- Gives a pool cleaner's wheel its grip on wet tile, plaster and liner.
- Datum: axle, at the middle of the wheel's lugs; sizes in mm.
- Wheel rim: 165 diameter, from 15 inboard to 12 outboard. It has 40 lugs, each 3 wide, 2.5 high and 16 long.
- The tyre goes on from outboard.
- The floor is 102.5 below the axle. The body's side is 17 inboard.
- Drive: 1 N m at 12.5 rpm, in both directions.
- Once a turn the wheel should rock itself off a ridge, and the owner must be able to count its turns.
- It must not creep sideways off the rim.
- Chlorinated water, sun, grit. It is replaced by hand when worn.
- 80,000 a year.

TPU resists abrasion, stretches over the lugs and can be injection moulded, lugs' grooves and all.

The bore is moulded 1.2 mm small in radius, a stretch of 1.5 percent that keeps the tyre tight. Forty grooves take the lugs, so the 1 N m never relies on friction. They are open on the inboard side, where the lugs enter. In every second one a 1.2 mm lip drops behind its lug and stops the tyre from walking off. The tyre is soft enough to be stripped off the steel that forms these lips.

Eighty fins, 12 mm high, taper from 3.5 to 2 mm. At a pitch of 2π × 102.5 / 80 = 8 mm the next fin stands only 8² / 205 = 0.3 mm off the floor, so several grip as soon as one gives a little. The width of 29 mm leaves 2.5 mm to the body.

The stretch on the rim carries the fins outward too, by about 1.1 mm. So the outside is moulded that much small: the band at a radius of 89.4 and the fins' tips at 101.4, which come to 102.5 on the rim. Moulded at 102.5, the tips would stand 103.6 from the axle and the cleaner would ride 1.1 mm too high.

A single hollow hump, 6 mm high and three fins long, lifts the wheel once a turn and marks its turns for counting.

CAD program (build123d, mm):

```python
"""Tyre."""

import math
from build123d import *

WALL = 2.5
TYRE_R, BAND_R, RIM_R = 101.4, 89.4, 82.5  # tyre and band as moulded: the stretch on the rim carries both out by 1.1
TYRE_W = 29
TYRE_STRETCH = 1.2
FINS, FIN_ROOT, FIN_TIP, FIN_SETBACK = 80, 3.6, 2.0, 1.5
HUMP_H, HUMP_W, HUMP_FINS, HUMP_ANGLE = 6, 18, 3, 135
LUGS, LUG_W, LUG_H, LUG_L, LUG_LIP = 40, 3, 2.5, 16, 1.2


def corners(points):
    """A closed wire through points (Vector, radius); each corner with a radius is rounded."""
    ends = []
    for (before, _), (at, radius), (after, _) in zip(points[-1:] + points[:-1], points, points[1:] + points[:1]):
        a, b = (before - at).normalized(), (after - at).normalized()
        half = math.radians(a.get_angle(b)) / 2
        reach = radius / math.tan(half)
        ends.append((at + a * reach, at + (a + b).normalized() * radius * (1 / math.sin(half) - 1), at + b * reach) if radius else (at,))
    edges = []
    for end, following in zip(ends, ends[1:] + ends[:1]):
        if len(end) == 3:
            edges.append(Edge.make_three_point_arc(*end))
        edges.append(Edge.make_line(end[-1], following[0]))
    return Wire(edges)


def face(points):
    """A face on XY from points (u, v) or (u, v, corner radius)."""
    flat = Face(corners([(Vector(*p[:2]), p[2] if len(p) > 2 else 0) for p in points]))
    return flat if flat.normal_at().Z > 0 else -flat


def Outline(*points, mode=Mode.ADD):
    """Adds a polygon with rounded corners to the sketch."""
    add(face(points), mode=mode)


def span(u0, u1, v0, v1, radius=0):
    """The corners of a rectangle."""
    return (u0, v0, radius), (u1, v0, radius), (u1, v1, radius), (u0, v1, radius)


def groove(lip):
    """The room for one lug in the tyre, as moulded: floor and lip move outward with the bore when it is stretched on."""
    mouth, floor, end, out = RIM_R - TYRE_STRETCH - 1, RIM_R - TYRE_STRETCH + LUG_H + 0.1, LUG_L / 2 + 0.1, -TYRE_W / 2 - 1
    with BuildPart() as room:
        with BuildSketch(Plane.XZ):
            Outline((mouth, end), (floor, end), *(((floor, -end), (floor - lip, -end - 0.2)) if lip else ()), (floor - lip, out), (mouth, out))
        extrude(amount=LUG_W / 2, both=True)
    return room.part


half, bore = TYRE_W / 2, RIM_R - TYRE_STRETCH
with BuildPart() as fin:
    with BuildSketch():
        Outline((BAND_R - 1, -FIN_ROOT / 2), (TYRE_R, -FIN_TIP / 2, 0.8), (TYRE_R, FIN_TIP / 2, 0.8), (BAND_R - 1, FIN_ROOT / 2))
    extrude(amount=half, both=True)
    with BuildSketch(Plane.XZ):
        Outline((BAND_R - 2, 0.1 - half), (BAND_R + 2, 0.1 - half), (TYRE_R + 1, FIN_SETBACK - half), (TYRE_R + 1, half - FIN_SETBACK), (BAND_R + 2, half - 0.1), (BAND_R - 2, half - 0.1))
    extrude(amount=FIN_ROOT, both=True, mode=Mode.INTERSECT)
with BuildPart() as tyre:
    with BuildSketch(Plane.XZ):
        Outline((bore, 1 - half, 0.8), (RIM_R + 3, -half, 3), (BAND_R, -half), (BAND_R, half), (RIM_R + 3, half, 3), (bore, half - 1, 0.8))
    revolve(axis=Axis.Z)
    # grooves for the wheel's lugs, open toward the body; in every second one a lip keeps the tyre from walking off
    for lip, start in ((LUG_LIP, 0), (0, 360 / LUGS)):
        with PolarLocations(0, LUGS // 2, start):
            add(groove(lip), mode=Mode.SUBTRACT)
    with PolarLocations(0, FINS):
        add(fin.part)
    # the hump that rocks the cleaner off a ridge, and that its speed is counted by
    with BuildSketch(Plane.XY.offset(FIN_SETBACK - half)):
        reach = TYRE_R * math.radians(360 / FINS) * (HUMP_FINS - 1) / 2 + FIN_TIP / 2 + 0.2
        hump = span(TYRE_R - 3, TYRE_R + HUMP_H, -reach, reach)
        with PolarLocations(0, 1, HUMP_ANGLE):
            Outline(hump[0], (*hump[1][:2], 6), (*hump[2][:2], 6), hump[3])
            Outline(*span(TYRE_R - 0.5, TYRE_R + HUMP_H - WALL, WALL - reach, reach - WALL, 1.8), mode=Mode.SUBTRACT)
    extrude(amount=HUMP_W)

result = tyre.part
```
